Deck in the rear bay of a driverless indoor reach truck. It carries the steered drive wheel, about 20 kN. Datum: steering axis, x forward, mm; bolt circles from +x.

- Welded between side walls y ±498, rear wall x −203 (inside corners R118) and bulkhead x 277.
- Slewing ring, from below: 380 outside, turning part within 290, six M12 on 350.
- Steering motor, above: 80 pilot at (0, −216), ±0.15; M10 at ±82, ±26 from it.
- Dog on the drive: radii 107 to 140, 76° wide, centred on −x, reaching 12 above the ring's top. Stop it at ±95° against 680 N m.
- Pump: 170 opening at (75, 350), three M8 on 240.
- Tank: M10 at (253, −440), (−73, −360); 56 openings at (170, −370), (−20, −370).
- Gear guard: M8 at (0, 213), (±136.5, −184).
- Hoses: 44 at (225, ±190), (229, 390). Leads: 26 at (−135, ±396).

Sixty a year.

The whole drive hangs from this plate, so I take 25 mm S355, laser-cut, which also gives the M12 screws a long thread.

A 290 mm opening clears the turning part of the ring. I leave two teeth standing in its edge, reaching in to radius 122 and 10° wide. Their stop faces lie 47° either side of +x, where the dog's edges arrive after 95°. At a mean radius of 131 mm, 680 N m is 5.2 kN. The dog meets a tooth over 18 × 12 mm, which gives 24 MPa.

Welding pulls the plate, so two features wait until afterwards: the ring's seat, 380.2 mm wide and 3 mm deep, and the motor's 80 mm pilot. Both are milled in one holding, and that keeps the 216 mm between the gears within ±0.15. All other openings are cut in the blank. The screw holes start at 6.8 to 10.2 mm, too small for a laser to cut cleanly in 25 mm plate, so they are drilled in the blank and tapped. The rear corners have a radius of 118.5 mm to sit inside the walls.

The part in OpenSCAD (millimetres):

```openscad
// Drive deck. x = 0 is 715 mm ahead of the steering axis, which stands at x = -715, y = 0; z = 0 is the underside.

$fn = 96;
eps = 0.01;

SIDES = [-1, 1];
SKIN_T = 3;
PLATE_T = 20;
HEAVY_T = 25;
BODY_L = 930;
BODY_Y = 510;
SHELL_T = 12;
CORNER_R = 130;
ROOM_Y = BODY_Y - SHELL_T;
ROOM_X = SHELL_T - BODY_L;
TUNNEL_X = -418;
BULKHEAD_X = TUNNEL_X - PLATE_T;
RAM_HOSE_Y = 190;
DRIVE_X = -715;
RING_SPLIT = 290;
RING_D = 380;
RING_OUTER_PCD = 350;
RING_BOLTS = 6;
// the ring's seat and the steering motor's pilot are machined in one holding, after welding
RING_SEAT = 3;
SEAT_FIT = 0.2;
STEER_LOCK = 95;
DOG_HALF = 38;
TOOTH_R = 122;
TOOTH_SPAN = 10;
MODULE = 4;
GEAR_TEETH = 90;
PINION_TEETH = 18;
STEER_Y = -MODULE * (GEAR_TEETH + PINION_TEETH) / 2;
STEER_PILOT = 80;
STEER_BOLTS = [for (a = SIDES, b = SIDES) [a * 82, b * 26]];
TRAY = [[48, -262], [192, -80], [192, 80], [80, 192]];
TRAY_LIP = 24;
TRAY_LIPPED = [0, 3, 6];
PUMP_AT = [-640, 350];
PUMP_PCD = 240;
PUMP_HOLE = 170;
TANK_AT = [-625, -400];
TANK_L = 290;
TANK_EAR = 36;
TANK_BOLTS = [for (s = SIDES) [s * (TANK_L / 2 + TANK_EAR / 2), -s * 40]];
DRAIN_AT = [-110, 30];
SUCTION_AT = [80, 30];
SUCTION_D = 40;
BAY_PORTS = [[-490, -RAM_HOSE_Y], [-490, RAM_HOSE_Y], [-486, PUMP_AT[1] + 40]];
SCANNER_PORT = [-850, 396];

function bolt_circle(d, count, about = [0, 0]) =
    [for (k = [0 : count - 1]) about + d / 2 * [cos(360 * k / count), sin(360 * k / count)]];

function moved(points, by) = [for (p = points) p + by];

// The middle of the edge from a to b, set out to the middle of the lip.
function lip_screw(a, b) =
    (a + b) / 2 + [b[1] - a[1], a[0] - b[0]] / norm(b - a) * (3 * SKIN_T + TRAY_LIP / 2);

TRAY_CORNERS = concat(TRAY, [for (k = [len(TRAY) - 1 : -1 : 0]) [-TRAY[k][0], TRAY[k][1]]]);
TRAY_SCREWS = [for (k = TRAY_LIPPED) lip_screw(TRAY_CORNERS[k], TRAY_CORNERS[(k + 1) % len(TRAY_CORNERS)])];

drive = [DRIVE_X, 0];
steer = [DRIVE_X, STEER_Y];
face = 180 - DOG_HALF - STEER_LOCK;

module holes(centres, d) {
    for (p = centres) translate(p) circle(d = d);
}

// All that lies between two bearings, out to r at least.
module wedge(first, last, r) {
    polygon([[0, 0], 2 * r * [cos(first), sin(first)], 2 * r * [cos(last), sin(last)]]);
}

module teeth() {
    difference() {
        for (s = SIDES) wedge(s * face, s * (face - TOOTH_SPAN), RING_SPLIT / 2);
        circle(TOOTH_R, $fn = 288);
    }
}

module well() {
    difference() {
        circle(d = RING_SPLIT, $fn = 288);
        teeth();
    }
}

module plate() {
    r = CORNER_R - SHELL_T + 0.5;
    hull() {
        for (s = SIDES) translate([ROOM_X + r, s * (ROOM_Y - r)]) circle(r, $fn = 288);
        translate([BULKHEAD_X - 1, -ROOM_Y]) square([1, 2 * ROOM_Y]);
    }
}

module deck() {
    difference() {
        linear_extrude(HEAVY_T) difference() {
            plate();
            translate(drive) well();
            holes(bolt_circle(RING_OUTER_PCD, RING_BOLTS, drive), 12);
            holes([steer], STEER_PILOT);
            holes(moved(STEER_BOLTS, steer), 10);
            holes([PUMP_AT], PUMP_HOLE, $fn = 192);
            holes(bolt_circle(PUMP_PCD, 3, PUMP_AT), 8);
            holes(moved(TANK_BOLTS, TANK_AT), 10);
            holes(BAY_PORTS, 44);
            holes(moved([SUCTION_AT, DRAIN_AT], TANK_AT), SUCTION_D + 16);
            holes([for (s = SIDES) [SCANNER_PORT[0], s * SCANNER_PORT[1]]], 26);
            holes(moved(TRAY_SCREWS, drive), 8);
        }
        translate([drive[0], drive[1], -eps])
            cylinder(d = RING_D + SEAT_FIT, h = RING_SEAT + eps, $fn = 288);
    }
}

deck();
```
